The front caster of a 3 kg floor robot swivels endlessly about a vertical pivot, which must also keep it from falling out when the robot is lifted. Heights are from the floor: the caster's fork has a 3.96 mm hole from 26.2 to 32.4, and above it the chassis has a 4.2 mm socket up to 40, with a scanner's underside at 44. A 24 mm wheel turns below, its axle 12 high and 6 mm off the pivot's axis, and carries 9 N of weight and 10 N of sideways push at door strips on damp floors; 30,000 pivots a year.

Steel wire, headed, turned only for its groove and then zinc plated, suits a small pin at this volume and wastes almost nothing.

The 4 mm shank is pressed into the fork with 0.04 mm of interference and turns in the chassis socket with 0.2 mm of play. The push acts 20.4 mm below the socket's mouth and the weight 6 mm off the axis, so bending there is 32 x (10 x 20.4 + 9 x 6) / (π x 4³) = 41 MPa, little for steel.

The head bears under the fork. It is 7 mm wide but only 1.5 mm thick, which leaves about 1 mm above the wheel.

A groove of 3.2 mm diameter and 0.65 mm width begins 0.1 mm above the socket. A standard E-clip in it holds the caster up and can be taken off again. The stem ends at 42.55 mm, clear of the scanner.

The part in CadQuery (millimetres):

```python
"""Caster stem."""

import cadquery as cq

CASTER_SOCKET = 40
FORK_PLATE = 26.2
STEM_GROOVE = (CASTER_SOCKET + 0.1, CASTER_SOCKET + 0.75)  # for a DIN 6799 3.2 clip

z0, z1 = STEM_GROOVE
result = (
    cq.Workplane("XZ")
    .moveTo(0, FORK_PLATE - 1.5)
    .lineTo(3.5 - 0.4, FORK_PLATE - 1.5)
    .tangentArcPoint((3.5, FORK_PLATE - 1.5 + 0.4), relative=False)
    .lineTo(3.5, FORK_PLATE)
    .lineTo(2, FORK_PLATE)
    .lineTo(2, z0)
    .lineTo(1.6, z0)
    .lineTo(1.6, z1)
    .lineTo(2, z1)
    .lineTo(2, z1 + 1.4)
    .lineTo(1.7, z1 + 1.8)
    .lineTo(0, z1 + 1.8)
    .close()
    .revolve(360, (0, 0, 0), (0, 1, 0))
)
```
